- Holds one end of an ultraviolet tube in front of the rear wall of a laboratory cabinet.
- Datum: the tube's axis, where it meets the lamp holder's rear face.
- The wall's face is 28 mm behind the axis and parallel to it. It is 304 sheet.
- Lamp holder: 26 mm across, with an M4 thread on the axis, 6.5 deep. A 3 mm locating peg stands 7 mm from the axis, on the side away from the wall.
- A cable bush in the wall starts 37 mm outward from the holder's rear face.
- Load: half of a 140 g tube, and the twist of fitting it by hand.
- Direct UV-C; wiped with ethanol and bleach.
- 4,000 a year, two per cabinet.

UV-C and bleach rule out most plastics and paints here, and the wall is 304, so a small 304 angle welded to it is the plain answer. Sheet of 1.5 mm is ample for a 140 g tube, and one laser-cut blank with one bend makes it.

The foot is 32 mm wide and reaches 14 mm past the axis, so it backs the whole 26 mm holder. It has a 4.5 mm hole for the M4 screw and a 3.2 mm hole for the peg, which stops the holder turning when the tube is twisted in.

The upright's back lies 28 mm from the axis, flat on the wall. It turns away from the tube and is 22 mm high, which leaves 15 mm to the cable bush.

The part in OpenSCAD (millimetres):

```openscad
// UV bracket.

$fn = 96;

T = 1.5;
BAFFLE_X = -75;
UV_X = -103;
SOCKET_PEG = -7;

width = 32;
upright = 22;
reach = BAFFLE_X - UV_X;
tail = -14;
hole = 4.5;
peg_hole = 3.2;

// Quarter arc about c, from straight down to +x.
function bend(c, r, steps = $fn / 4) =
    [for (i = [0 : steps]) let (a = -90 + 90 * i / steps) c + r * [cos(a), sin(a)]];

// Bent sheet with inside radius t, centred on y = 0.
module bent(length, t, start, reach, upright) {
    c = [reach - 2 * t, 2 * t];
    inside = bend(c, t);

    rotate([90, 0, 0])
        linear_extrude(length, center = true)
            polygon(concat(
                [[start, 0]],
                bend(c, 2 * t),
                [[reach, upright], [reach - t, upright]],
                [for (i = [len(inside) - 1 : -1 : 0]) inside[i]],
                [[start, t]]
            ));
}

module holes(d, places, reach = 6) {
    for (x = places)
        translate([x, 0, 0])
            cylinder(d = d, h = 2 * reach, center = true);
}

difference() {
    bent(width, T, tail, reach, upright);
    holes(hole, [0]);
    holes(peg_hole, [SOCKET_PEG]);
}
```
